A driverless baggage vehicle carries the lower pivots of its front suspension on one lengthwise member per side. Design that member; 120 are needed a year.

Datum: x across from the middle, y rearward from the front axle, z up from the ground, in mm.

- Front end: meets the bumper tube's rear face at y = -300, z 170 to 210.
- Posts, 40 square, come down on it at x = 400, y = ±145, ending at z = 210.
- Cross ties, 40 square, meet its inner side at x = 380, y = ±145, z = 190.
- Pivot tabs, 5 thick and 36 high, stand on its outer side at x = 420, centred at y = ±145 ± 22.5. Their bolt lies 28 further out.
- A flat tray lies against z = 170.
- Each pivot pushes or pulls up to 5 kN sideways under braking and cornering.
- Open to road spray.

The neighbours ask for flat faces at x = 380 and 420 and at z = 170 and 210, so a 40 mm square tube meets all of them without packing. S355 box tube with a 3 mm wall is a stock size, and a closed section resists the twist from bolts that stand 28 mm off its side.

The pivots sit in line with the ties, which take most of the 5 kN directly. Even if it all acted midway between the ties, the bending moment would be 5,000 x 290 / 4 = 363 N m. On a section modulus of 4.9 cm³ that is 74 MPa, about a fifth of yield.

The rail starts at the bumper and is 485 mm long, so it ends at y = 185. The last tab's outer face is at y = 170, which leaves 15 mm for its weld. Both ends are square saw cuts and there are no holes, so sawing is the only step before welding. The powder coat follows on the welded frame. It does not reach far into a tube, and with its rear end open to the spray the rail would rust from within. So a plastic plug for 40 x 40 x 3 tube closes that end, pressed in with sealant after coating, because the oven would melt it. The front end is welded to the bumper all round, which shuts it as well.

The model, in CadQuery:

```python
"""Subframe rail, drawn about its own middle: x here runs rearward, the brief's y. On the vehicle that middle lies at x = 400 on either side, y = -57.5, z = 190."""

import cadquery as cq

NOSE_Y = -342
MASK_T = 2
SQUARE = (40, 40, 3)
TUBE_R, HALF = 4, 20  # corner radius; half the width of the 40 mm tubes
BUMPER_Y = NOSE_Y + MASK_T + HALF
SUB_Y = 145  # front subframe


def tube(section, length):
    """Box tube (width along y, height along z, wall), centred along x."""
    w, h, wall = section
    outside = cq.Workplane("XY").box(length, w, h).edges("|X").fillet(TUBE_R)
    inside = cq.Workplane("XY").box(2 * length, w - 2 * wall, h - 2 * wall).edges("|X").fillet(TUBE_R - wall)
    return outside.cut(inside)


result = tube(SQUARE, SUB_Y + HALF - BUMPER_Y)  # its rear end, toward +x, is plugged after coating
```
